A lift-off foam hatch is held at its rear by a sprung barb. The foam is too soft for the barb, so it needs a hard edge to grip. Distances run forward from the hatch's rear seam; heights are from the recess's roof.
- The recess is 22 mm wide and ends at 17 mm. Its roof supports the part only ahead of 7.4 mm; behind that, the hatch is open for the barb.
- The barb is 10 mm wide. Its flat underside lies level with the roof, and its tip is at 6.9 mm. It must overlap the part by at least 1.5 mm.
- A 4.9 mm spring pushes up from below at 11 mm with about 4 N, to lift the freed hatch.
- Spring and air together lift the hatch at this point with up to 10 N.
- 3,000 a year.

This is a flat job, so I blank it from ABS sheet on a steel-rule die and save a mould. At 21.8 x 11.8 mm it fits the recess's sides and front end and needs no jig for gluing. Its rear edge then lies at 5.1 mm, which gives the barb 1.8 mm of grip.

About 9.5 mm of its length is glued to the foam. That is some 200 mm², so 10 N pulls on the bond with 0.05 MPa on average and, because the barb pulls off centre, about 0.24 MPa at its edge.

The free edge stands 2.3 mm out from the foam. The barb presses on it about 1.4 mm from the support, and 14 N mm on a strip 10 mm wide and 1.5 mm thick makes less than 4 MPa. The flat underside is the spring's seat. The corners have a 1 mm radius.

CAD program (FreeCAD, mm):

```python
"""Hatch keeper. Its origin is in the middle of its underside, 11 mm ahead of the hatch's rear seam; y points forward, and the top is glued to the recess's roof."""

import FreeCAD as App
import Part
from FreeCAD import Vector

KEEPER_SIZE, KEEPER_R = (21.8, 11.8, 1.5), 1  # it fits the recess's sides and front end

keeper = Part.makeBox(*KEEPER_SIZE, Vector(-KEEPER_SIZE[0] / 2, -KEEPER_SIZE[1] / 2, 0))
upright = [e for e in keeper.Edges if e.BoundBox.ZLength > KEEPER_SIZE[2] / 2]
keeper = keeper.makeFillet(KEEPER_R, upright)

result = keeper
Part.show(result)
```
